- Kneads dough in a tub, and pushes it along when the shaft turns the other way.
- Welded to a stainless shaft of Ø22 mm, with its face at 45° to the shaft's axis.
- Ten stand along the shaft, 28 mm apart, each a quarter turn on from the last. Their paths must leave no strip of dough untouched.
- The tub is a half round of 35 mm radius about the same axis. The gap to it should stay between 2 and 3 mm.
- The first and last stand 16.5 mm from the tub's end walls, and may not touch them.
- Drive: 2 Nm, 4 Nm at its peak; at worst one paddle takes it all at its tip.
- Wet dough, daily washing.
- 1,000 a year.

At 45° a blade covers only part of its width along the shaft. A width of 38 mm and 4 mm of thickness cover 38 x 0.707 + 4 x 0.707 = 29.7 mm, so neighbours overlap by 1.7 mm and the end ones clear the walls by 1.65 mm.

The tip is crowned, because a slanted straight edge would run closer to the round tub at its corners than in the middle. After rounding, the path has a radius of 32.2 to 32.9 mm, which keeps the gap between 2 and 3 mm. Only where the rounded corners of two neighbours meet does it grow to 3.3 mm.

The blade is laser cut from 4 mm stainless 304 and stays flat. Its root narrows to 12 mm, so it meets the round shaft closely and the weld fills the rest. With 2 Nm on one tip, the root bends under 88 N x 21 mm / 32 mm³ = 58 MPa, under a third of the yield stress. A jam at 4 Nm doubles this to 116 MPa, a little over half of it. The current limit can't be counted on to prevent that, since the drive gives 4 Nm at its peak, and this sets the sheet's thickness: at 3 mm, the jam would bend the root under 176 N x 21 mm / 18 mm³ = 205 MPa and bring it to yield.

The part in CadQuery (millimetres):

```python
"""Paddle. x runs outward from the shaft's surface, which lies 11 mm from the shaft's axis."""

import cadquery as cq

width, root, flare, side, height, crown, t = 38, 12, 10, 18.5, 22.5, 60, 4  # the crowned tip follows the trough

half = width / 2
paddle = (
    cq.Workplane("XY")
    .polyline([
        (0, -root / 2),
        (flare, -half),
        (side, -half),
        (height, 0),
        (side, half),
        (flare, half),
        (0, root / 2),
    ])
    .close()
    .extrude(t / 2, both=True)
    .edges("|Z").edges("<Y or >Y").fillet(2)
    .edges("|Z").edges(">X").fillet(crown)
)

result = paddle
```
